This is the hip axis of a pair of gravity-driven walking legs: two middle legs swing on it, and two outer legs are fixed to it and must move as one. Measured from its middle, each side carries a ball bearing of 20 mm bore from 53 to 60 mm, a locking ring from there to 107.5 mm, and an outer hub bored 18 mm from 108 to 144 mm, with a cap on the hub's outer face; two 4 mm cable housings, 8.6 mm across as a pair, rise on 50 mm bends, cross the shaft's underside about 75 mm out and run inside it to the other end. One hub may push up with 1,100 N, and 50 N m may pass between the outer legs; two are needed a year, for use indoors.

The housings must run inside, so I start from thick-walled tube and bore it 14 mm. A slot 10 × 20 mm in the lower wall lets them in on each side.

The middle 119 mm is ground to 20 mm to seat the bearings. Beyond it the shaft is 19.96 mm, so they slide on easily. The ends drop to 17.97 mm, and each hub stops on the shoulder at 108 mm. A length of 287.4 mm stays 0.3 mm inside each cap.

A 6 mm pin through each end carries the torque. Its hole is reamed together with the hub's, which removes angular play. At 50 N m it presses with 3.4 kN on 6 × 1.9 mm, or 300 MPa. Bending at the slot is 1,100 N × 56 mm over 300 mm³, about 205 MPa. Quenched and tempered 42CrMo4 takes both. Flats on top receive the set screws of rings and hubs.

The model, in CadQuery:

```python
"""Hip shaft, drawn about its middle: its axis lies along Z, and its top looks toward +Y."""

import cadquery as cq

INNER_Y, OUTER_Y = 42, 126  # four legs at even steps
HIP_BEARING = (20, 32, 7)  # 6804 ZZ C3, oiled
PRESS = 0.02  # the pins' holes are this much under size
LEAD_IN, SHORT_LEAD_IN = 0.5, 0.3
HUB_WIDTH = 36
SHAFT_D, SHAFT_BORE = HIP_BEARING[0], 14
HUB_FACE, SHAFT_SHOULDER = OUTER_Y + HUB_WIDTH / 2, OUTER_Y - HUB_WIDTH / 2
END_PLAY = 0.3  # at each end of the shaft
SHAFT_LENGTH = 2 * (HUB_FACE - END_PLAY)
HIP_PIN = 6
HIP_PIN_Y = 118
HIP_PIN_HOLE = HIP_PIN - PRESS  # one reamer for hub and shaft, right through, so the pin can be driven out
SHAFT_SEAT, SHAFT_SLIDE_D = 119, 19.96  # the middle seats the bearings, which slide up to it
HUB_BORE, SHAFT_END_D = 18, 17.97  # each outer hub stops on a shoulder; the pin clocks it, and then its set screw takes up the play
HUB_FLAT, COLLAR_FLAT, SHAFT_FLAT_LENGTH = 8.5, 9.2, 10
COLLAR_SCREW = 11
COLLAR_Y = INNER_Y + HUB_WIDTH / 2
CABLE_SLOT = 10
CABLE_SLOT_LENGTH = 20
SHAFT_SLOT_Y = 75

SHAFT_FLATS = [(0, flat, s * y) for flat, y in ((HUB_FLAT, OUTER_Y), (COLLAR_FLAT, COLLAR_Y + COLLAR_SCREW)) for s in (-1, 1)]


def cable_slot(z):
    """The way by which both cables enter the hip shaft from below."""
    return cq.Workplane("XZ").center(0, z).slot2D(CABLE_SLOT_LENGTH, CABLE_SLOT, 90).extrude(SHAFT_D)


def make_hip_shaft():
    r, m, e, b, end, seat = SHAFT_D / 2, SHAFT_SLIDE_D / 2, SHAFT_END_D / 2, SHAFT_BORE / 2, SHAFT_LENGTH / 2, SHAFT_SEAT / 2
    # half of a turned piece, as (radius, z) corners
    half = [(r, seat), (m, seat), (m, SHAFT_SHOULDER - SHORT_LEAD_IN), (m - SHORT_LEAD_IN, SHAFT_SHOULDER), (e, SHAFT_SHOULDER),
            (e, end - LEAD_IN), (e - LEAD_IN, end), (b, end)]
    shaft = (
        cq.Workplane("XZ")
        .polyline([*half, *[(x, -z) for x, z in reversed(half)]])
        .close()
        .revolve(360, (0, 0, 0), (0, 1, 0))
    )

    flats = cq.Workplane("XY").pushPoints(SHAFT_FLATS).box(SHAFT_D, r, SHAFT_FLAT_LENGTH, centered=(True, False, True))
    shaft = shaft.cut(flats)

    for s in (-1, 1):
        shaft = shaft.cut(cable_slot(s * SHAFT_SLOT_Y))

    # the pins' holes, with a chamfer on each mouth
    for plane, points in (
        ("YZ", [(0, -HIP_PIN_Y), (0, HIP_PIN_Y)]),
        ("ZY", [(-HIP_PIN_Y, 0), (HIP_PIN_Y, 0)]),
    ):
        shaft = (
            shaft.copyWorkplane(cq.Workplane(plane).workplane(offset=HUB_BORE / 2))
            .pushPoints(points)
            .cskHole(HIP_PIN_HOLE, HIP_PIN + 3 * LEAD_IN, 90, depth=HUB_BORE / 2)
        )
    return shaft


result = make_hip_shaft()
```
